When a robot's elbow runs past its range, this part must stop it. It is held in a socket in the iron arm housing, 42 mm in diameter and 60 mm deep, 169 mm from the elbow axis; an M12 set screw comes in from the side, 30 mm below the mouth. The lower arm's face is 92 mm from the socket's mouth; it is round, reaches 193 mm from the elbow axis and covers the socket at every angle. Two polyurethane buffers, 56 mm across and 40 mm high, stand on that face, 165 mm from the axis. The drive can push with 9,300 N m, and the contact force acts on a lever of about 165 mm. It should bear that without lasting harm, may bend in a full-speed crash, and must then be quick to replace. 400 a year.

9,300 N m on a 165 mm lever is 56 kN. The buffers begin 52 mm from the socket's mouth, so the pin must reach well past that, yet clear the arm's face at 92 mm. I let it stand out 87 mm: 35 mm of the buffer's height is used and 5 mm of air remains.

The force then acts about 70 mm out, and bends the 41.9 mm shank with 3.9 kN m at the mouth, some 540 MPa. Mild steel would yield. 42CrMo4, bought hardened and tempered to at least 650 MPa yield, holds.

The pin keeps one diameter from end to end. A thinner stem in the socket, or a thread, would put a notch where the bending is greatest. From a socket 60 mm deep, a bent one couldn't be drawn in place: it would have to come out 60 mm, and the arm's face leaves it 5 mm, so the arm housing would first have to come off the lower arm. I therefore ask the housing's designer to make the socket a bore right through, 126 mm long, in a boss that runs its whole length and walls it off from the oil. That must be settled before any pin is made: from the 60 mm socket this one would stand out 153 mm, and the arm's face is at 92 mm. The pin is 213 mm long to fill it, with 0.1 mm of play, and has an M16 hole tapped 24 mm deep into its inner end, where next to nothing bends it. A bent one is sawn off at the mouth and, with the set screw loose, its stub is drawn by that thread on the motor's side, where the new one goes in until it is flush. Neither the arm nor the motor has to come off.

The bore has no floor, so the set screw alone keeps the pin from sliding. It stays 30 mm below the mouth and goes in with thread locker.

It is a 213 mm length of bar, turned, chamfered at both ends, tapped at the inner one and blackened.

The model, in FreeCAD:

```python
"""Elbow stop pin."""

import math
import FreeCAD as App
import Part
from FreeCAD import Vector

Z = Vector(0, 0, 1)
DRILL_POINT = 140

LEAD = 0.5  # lead-in chamfer
MILLED_PLAY = 0.1  # off the pin's diameter, so that it slips into its socket
SHORT_PIN = (42, 87, 126)  # fills a bore right through the arm housing

d, length, sunk = SHORT_PIN
piece = Part.makeCylinder((d - MILLED_PLAY) / 2, sunk + length, Vector(0, 0, -sunk), Z)
rims = [e for e in piece.Edges if isinstance(e.Curve, Part.Circle)]
piece = piece.makeChamfer(LEAD, rims)

# M16, draws the stub of a bent pin
tap, depth, thread, pitch = 16, 28, 24, 2
drill = tap - pitch
point = drill / 2 / math.tan(math.radians(DRILL_POINT / 2))
piece = piece.cut(Part.makeCylinder(tap / 2, thread, Vector(0, 0, -sunk), Z))
piece = piece.cut(Part.makeCylinder(drill / 2, depth, Vector(0, 0, -sunk), Z))
piece = piece.cut(Part.makeCone(drill / 2, 0, point, Vector(0, 0, -sunk + depth), Z))

result = piece.removeSplitter()
Part.show(result)
```
